A small geared motor hangs upright in a lifting column and turns a vertical screw. This part ties the motor to the column's backplate. Datum: the motor's axis and its mounting face, z upward.

1. Motor: 36 mm diameter, with a 22 mm pilot 2.5 mm high and four M3 threads, 7 mm deep, on a 28 mm circle at 45°.
2. Backplate: its seat lies 46 mm from the axis, in a groove from z = 0 to 8 mm. Two M4 screws come through it, 17 mm either side of the middle at z = 4 mm, and reach 8.5 mm past the seat.
3. A 20 mm coupling turns on the motor's shaft from z = 10 mm up.
4. Cables pass at the sides and behind: stay within 25 mm of the middle and 22 mm beyond the axis.
5. Load: 0.9 N m of reaction torque and the motor's 0.38 kg. The screw's thrust is taken elsewhere.
6. Yearly need: 100.

The load is light: 0.9 N m over screws 34 mm apart is 26 N. What matters is that the motor stands in line with the screw. The plate therefore fills the 8 mm groove, which squares it, and a 22.1 mm bore takes the motor's pilot.

I mill it from 6061. Outline and bore are cut in one clamping from below, so the distance from seat to axis doesn't depend on a second set-up. The two M4 threads go 10 mm into the edge.

The motor's four M3 screws are countersunk from above, because the coupling turns only 2 mm over the plate. Screws of 14 mm reach 6 mm into the motor.

In plan the plate narrows from 46 mm at the seat to 38 mm, with 18 mm corner radii round the motor. That leaves the sides free for the cables.

The model, in CadQuery:

```python
"""Motor plate. z is measured from the column's foot: the motor's mounting face lies at z = 116."""

import cadquery as cq

SEAT_Y = -46
MOTOR_PLATE_Z = (116, 124)
LIFT_MOTOR_PCD = 28
SIDES = (-1, 1)

PITCH = {4: 0.7}
CLEARANCE = {3: 3.4}
DRILL_POINT = 0.182  # the height of a 140 degree point over its diameter
LEAD_IN = 0.4


def tapped(m, length):
    """A blind tapped hole along +Y from the origin; threads are drawn plain, at the major diameter."""
    d = round(m - PITCH[m], 2)
    depth = length + 3 * PITCH[m]
    return (
        cq.Workplane("XY")
        .polyline([
            (0, 0),
            (m / 2, 0),
            (m / 2, length),
            (d / 2, length),
            (d / 2, depth),
            (0, depth + DRILL_POINT * d),
        ])
        .close()
        .revolve(360, (0, 0), (0, 1))
    )


PLATE_SCREWS = [(side * 17, sum(MOTOR_PLATE_Z) / 2) for side in SIDES]

low, top = MOTOR_PLATE_Z
plate = (
    cq.Workplane("XY", origin=(0, 0, low))
    .polyline([(23, SEAT_Y), (19, 19), (-19, 19), (-23, SEAT_Y)])
    .close()
    .extrude(top - low)
    .edges("|Z and >Y")
    .fillet(18)
)

# A seat for the motor, with a lead-in.
plate = (
    plate.faces("<Z")
    .workplane(origin=(0, 0, low))
    .cskHole(22.1, 22.1 + 2 * LEAD_IN, 90)
)

for x, z in PLATE_SCREWS:
    plate = plate.cut(tapped(4, 10).translate((x, SEAT_Y, z)))

plate = (
    plate.faces(">Z")
    .workplane(origin=(0, 0, top))
    .polarArray(LIFT_MOTOR_PCD / 2, 45, 360, 4)
    .cskHole(CLEARANCE[3], 2.24 * 3, 90)
)

result = plate
```
